- Fixed half of a drone arm's fold. Datum: x outward along the arm's axis from the hinge pin, z up.
- Bolts between two plates 28 apart, with M3 clearance holes at x -64 and -44, y ±14. The plates end at x = -41.
- Passes a shell wall at x = -36 through a 33 mm hole; a rubber seal fills the gap and needs a 28.5 mm seat.
- The moving tongue has an ear 8.8 wide with a spring washer each side (0.7 room each), a key 10.14 wide, and a 4 by 20 spring pin at z = -7. It butts at x = 6.6 and folds 90° down.
- A locking collar screws on by M30 × 1.5, from x = -19 to -10. Its 27.2 bore slides over everything further out.
- Wires pass above the pin in a bush 12.4 across and 2.5 long. A soft 25 mm plug seals them at the inner end.
- 38 N upward at x = 190. Rain. 1,600 a year.

Nearly every surface here is round about the arm's axis, so the root is turned from 44 mm bar, then milled. It is 7075-T6 for the fork and the thread.

Two ribs, 34.5 by 28 and 6 thick, carry the plate screws. The thrust's moment at the outer rib is 38 × 234 = 8.9 N m. Between the ribs I turn the body down to 25.4 over a 23 mm bore, where it sees at most 8,900 / 527 = 17 MPa. The same bore squeezes the wire plug.

Outward of the ribs come the 28.5 seal seat, a 27 mm neck, the thread and a 27.1 spigot that the collar slides over. A 10.2 slot makes the fork and leaves the key 0.06 of play. Its floor keeps a 2.5 mm wall with a 12.5 hole for the bush, centred 4.8 above the axis. Below the pin the cheeks are rounded to 8 mm so the tongue can swing past.

The part in CadQuery (millimetres):

```python
"""Arm root. Two ribs between the plates, a neck through the shell, the collar's thread, and the hinge's fork."""

import math

import cadquery as cq

HINGE_R = 180
PITCH = {2.5: 0.45, 3: 0.5}
TAP_DEPTH, TAP_RUN_OUT = 7.5, 1.5  # blind threads, and the drilled hole beyond them
BREAK = 0.5  # lead-in chamfers and broken edges
LOBE_R = 144  # from the centre to the face that an arm leaves
SEAL_T = 3.5
PLATE_GAP = 28
ROOT_FROM, ROOT_BAR_D, ROOT_RIB, ROOT_RIB_PITCH, ROOT_W, ROOT_WAIST_D, ROOT_BORE, ROOT_SCREW_Y = -67, 44, 6, 20, 34.5, 25.4, 23, 14
ROOT_SCREWS = [(ROOT_FROM + ROOT_RIB / 2 + k * ROOT_RIB_PITCH, s * ROOT_SCREW_Y) for k in (0, 1) for s in (1, -1)]
NECK_D, NECK_FROM = 27, ROOT_FROM + ROOT_RIB_PITCH + ROOT_RIB
SEAL_SEAT_D, SEAL_SEAT_TO = 28.5, LOBE_R - HINGE_R + SEAL_T - BREAK  # wider than the neck, so that the seal is stretched little over the thread
COLLAR_FROM = -19
SPIGOT_D = 27.1
THREAD_D = 30
THREAD_PITCH = 1.5
COLLAR_TURNS = 6
THREAD_TO = COLLAR_FROM + COLLAR_TURNS * THREAD_PITCH
PIN_D = 4
PIN_DROP = 7
EYE_D = 4.1
BUTT_X = 6.6
FORK_W = 10.2
FORK_ROUND = 8
EAR_R = 5.5
FORK_FLOOR = -EAR_R - (EYE_D - PIN_D) / 2
WIRE_HOLE_D = 12.5
WIRE_HOLE_Z = 4.8
END_WALL = 2.5


def blind_thread(size, points, depth=TAP_DEPTH, run_out=TAP_RUN_OUT):
    """What drill and tap take out below z = 0."""
    tap = cq.Workplane("XY").pushPoints(points).circle(size / 2).extrude(-depth)
    drill = cq.Workplane("XY").pushPoints(points).circle((size - PITCH[size]) / 2).extrude(-(depth + run_out))
    return tap.union(drill)


ROOT_NOSE = [(BUTT_X, SPIGOT_D - 2 * BREAK), (BUTT_X - BREAK, SPIGOT_D), (THREAD_TO, SPIGOT_D), (THREAD_TO, THREAD_D - 2), (THREAD_TO - 1, THREAD_D), (COLLAR_FROM, THREAD_D)]
ROOT_OUTSIDE = [*ROOT_NOSE, (COLLAR_FROM, NECK_D), (SEAL_SEAT_TO, NECK_D), (SEAL_SEAT_TO, SEAL_SEAT_D), (NECK_FROM, SEAL_SEAT_D),
                (NECK_FROM, ROOT_BAR_D), (NECK_FROM - ROOT_RIB, ROOT_BAR_D), (NECK_FROM - ROOT_RIB, ROOT_WAIST_D),
                (ROOT_FROM + ROOT_RIB, ROOT_WAIST_D), (ROOT_FROM + ROOT_RIB, ROOT_BAR_D), (ROOT_FROM, ROOT_BAR_D)]
ROOT_INSIDE = [(ROOT_FROM, ROOT_BORE + 2 * BREAK), (ROOT_FROM + BREAK, ROOT_BORE), (FORK_FLOOR - END_WALL, ROOT_BORE), (FORK_FLOOR - END_WALL, 0)]
CHEEK_CENTRE = (BUTT_X - FORK_ROUND, FORK_ROUND - PIN_DROP - BUTT_X)

section = [(x, d / 2) for x, d in [(BUTT_X, 0), *ROOT_OUTSIDE, *ROOT_INSIDE]]
root = cq.Workplane("XY").polyline(section).close().revolve(360, (0, 0, 0), (1, 0, 0))

ribs = (
    cq.Workplane("YZ", origin=(ROOT_FROM, 0, 0))
    .rect(ROOT_W, PLATE_GAP)
    .extrude(NECK_FROM - ROOT_FROM)
    .edges("|X")
    .fillet(1.5)
)
around_ribs = cq.Workplane("YZ", origin=(ROOT_FROM, 0, 0)).circle(ROOT_BAR_D).extrude(NECK_FROM - ROOT_FROM).cut(ribs)
root = root.cut(around_ribs)

fork = cq.Workplane("XY", origin=(FORK_FLOOR, 0, 0)).box(SPIGOT_D, FORK_W, THREAD_D, centered=(False, True, True))
root = root.cut(fork)

# the cheeks are rounded below the pin, where the tongue swings past
diagonal = FORK_ROUND * math.sqrt(0.5)
cheeks = (
    cq.Workplane("XZ", origin=(CHEEK_CENTRE[0], 0, CHEEK_CENTRE[1]))
    .moveTo(0, -FORK_ROUND)
    .threePointArc((diagonal, -diagonal), (FORK_ROUND, 0))
    .lineTo(FORK_ROUND + 1, 0)
    .lineTo(FORK_ROUND + 1, -FORK_ROUND - 1)
    .lineTo(0, -FORK_ROUND - 1)
    .close()
    .extrude(SPIGOT_D, both=True)
)
root = root.cut(cheeks)

wire_hole = cq.Workplane("YZ", origin=(FORK_FLOOR - END_WALL, 0, WIRE_HOLE_Z)).circle(WIRE_HOLE_D / 2).extrude(END_WALL)
pin_hole = cq.Workplane("XZ", origin=(0, 0, -PIN_DROP)).circle(PIN_D / 2).extrude(THREAD_D / 2, both=True)
root = root.cut(wire_hole).cut(pin_hole)

holes = blind_thread(3, ROOT_SCREWS).translate((0, 0, PLATE_GAP / 2))
root = root.cut(holes).cut(holes.mirror("XY"))

result = root
```
